- Joins a painting robot's last reducer, its motor and the wrist body. Datum: the tool's axis, z 0 on the reducer's seat, z up into the wrist.
- Reducer, below: body 38 mm, reaching 3 mm above the seat; eight M3 on 64 mm. Its grease must not reach the work: a 45 × 2 O-ring goes behind its case.
- Motor, above: face at z 26, 40 mm square, pilot 30, two M4 on 46 mm at 45°.
- Wrist body: underside at z 10, 86 × 72 mm, M4 threads at (±36, ±29). Its pocket is 58 × 52 mm with 10.5 mm corners, centred at y 1.
- A 4 mm steel pin stands up beside the motor at y 23, to z 62, and turns a cable guide.
- Loads: 28 N m of bending and 18 N m of twist.
- Outside faces see paint mist. 300 yearly.

Reducer and motor must share one axis, so one block carries both pilots: 38 mm from below and 30 mm from above, 26 mm between the two seats.

A plate of 86 × 72 × 10 mm closes the wrist's underside. Above it a block of 57.9 × 51.9 mm locates in the pocket with 0.05 mm on each side. Its corners have 11.5 mm radius, so they clear the pocket's. The block shares the pocket's 1 mm offset, which leaves 2 mm of metal outside the pin.

Bending loads the four wrist screws with only 28 / 0.058 / 2 = 241 N each, so M4 is ample and aluminium will do. It is milled from 6061-T6.

The O-ring's groove is 1.5 mm deep, inside the ring of M3 screws. Those threads are blind and leave about 1.5 mm of floor, so no grease or mist passes them. The pin is pressed into a hole of 3.97 mm.

CAD program (FreeCAD, mm):

```python
"""J6 adapter. The origin is the wrist's centre, on the tool's axis and 72 mm above the reducer's seat: z here is the brief's z less 72."""

import math

import FreeCAD as App
import Part
from FreeCAD import Vector


def polar(radius, angle):
    return radius * math.cos(math.radians(angle)), radius * math.sin(math.radians(angle))


def circle_of(pitch, count, first=0):
    return [polar(pitch / 2, first + 360 * k / count) for k in range(count)]


def corners(x, y):
    return [(a * x, b * y) for a, b in ((1, 1), (-1, 1), (-1, -1), (1, -1))]


LEAD_IN = 0.5
PIN_PRESS = 0.03
PITCH = {3: 0.5, 4: 0.7}
TAP_DRILL = {3: 2.5, 4: 3.3}
CLEAR = {4: 4.5}
MOTOR_100 = {"pilot": 30, "holes": circle_of(46, 2, 45)}
WAVE14 = {"body": 38, "back": 3, "holes": circle_of(64, 8, 22.5), "motor_z": -26}
J6_CORD = 2
J6_GROOVE = (1.5, 2.7)
J6_CASE_SEAL = 45
REEL_PIN, REEL_PIN_Y, REEL_PIN_DEPTH = (4, 45), 23, 9  # the pin that turns the cable guide: diameter and length, its y, and how deep it sits
WRIST_Y = 36
WRIST_FOOT, WRIST_LOW, J6_SEAT = 43, -62, -72
WRIST_POCKET = (58, 52)
WRIST_POCKET_Y = 1
WRIST_POCKET_R = 10.5
WRIST_SCREWS = corners(36, 29)


def top(z):
    return App.Placement(Vector(0, 0, z), App.Rotation())


def under(z):
    return App.Placement(Vector(0, 0, z), App.Rotation(Vector(1, 0, 0), 180))


def oblong(z, width, height, radius, thickness, y=0):
    """A block with rounded upright edges, centred on (0, y) and standing on z."""
    block = Part.makeBox(width, height, thickness, Vector(-width / 2, y - height / 2, z))
    upright = [e for e in block.Edges if e.BoundBox.ZLength > thickness / 2]
    return block.makeFillet(radius, upright)


def cut_at(part, plane, tool, at=((0, 0),)):
    """Cuts the tool out of the part at each place on the plane."""
    for x, y in at:
        place = plane * App.Placement(Vector(x, y, 0), App.Rotation())
        part = part.cut(tool.transformed(place.toMatrix()))
    return part


def bore(part, plane, diameter, depth, at=((0, 0),), lead=0):
    """A flat-bottomed hole or seat, with a lead-in if asked."""
    r = diameter / 2
    tool = Part.makeCylinder(r, depth - lead, Vector(0, 0, -depth))
    if lead:
        tool = tool.fuse(Part.makeCone(r, r + lead, lead, Vector(0, 0, -lead)))
    return cut_at(part, plane, tool, at)


def tapped(part, plane, size, depth, at):
    """A thread of that depth, with three pitches of drilled hole and the drill's point below it."""
    r, core, drilled = size / 2, TAP_DRILL[size] / 2, depth + 3 * PITCH[size]
    point = 0.36 * core
    thread = Part.makeCylinder(r, depth, Vector(0, 0, -depth))
    drill = Part.makeCylinder(core, drilled - depth, Vector(0, 0, -drilled))
    tip = Part.makeCone(0, core, point, Vector(0, 0, -drilled - point))
    return cut_at(part, plane, thread.multiFuse([drill, tip]), at)


def groove(part, plane, inside, outside, depth):
    """A ring groove in a face, between two diameters."""
    base = Vector(0, 0, -depth)
    ring = Part.makeCylinder(outside / 2, depth, base).cut(Part.makeCylinder(inside / 2, depth, base))
    return cut_at(part, plane, ring)


J6_MOTOR_Z = J6_SEAT - WAVE14["motor_z"]
CASE_GROOVE = [J6_CASE_SEAL + J6_CORD + side * J6_GROOVE[1] for side in (-1, 1)]


def adapter_pilot():
    return oblong(WRIST_LOW, WRIST_POCKET[0] - 0.1, WRIST_POCKET[1] - 0.1, WRIST_POCKET_R + 1,
                  J6_MOTOR_Z - WRIST_LOW, WRIST_POCKET_Y)


adapter = oblong(J6_SEAT, 2 * WRIST_FOOT, 2 * WRIST_Y, 1, WRIST_LOW - J6_SEAT)
adapter = adapter.fuse(adapter_pilot()).removeSplitter()
adapter = bore(adapter, top(J6_MOTOR_Z), MOTOR_100["pilot"], J6_MOTOR_Z - J6_SEAT, lead=LEAD_IN)
adapter = bore(adapter, under(J6_SEAT), WAVE14["body"], WAVE14["back"] + 1, lead=LEAD_IN)
adapter = groove(adapter, under(J6_SEAT), *CASE_GROOVE, J6_GROOVE[0])
adapter = tapped(adapter, top(J6_MOTOR_Z), 4, 9, MOTOR_100["holes"])
adapter = bore(adapter, top(J6_MOTOR_Z), REEL_PIN[0] - PIN_PRESS, REEL_PIN_DEPTH + 1, [(0, REEL_PIN_Y)])
adapter = tapped(adapter, under(J6_SEAT), 3, 6.5, WAVE14["holes"])
adapter = bore(adapter, under(J6_SEAT), CLEAR[4], WRIST_LOW - J6_SEAT, WRIST_SCREWS)

result = adapter
Part.show(result)
```
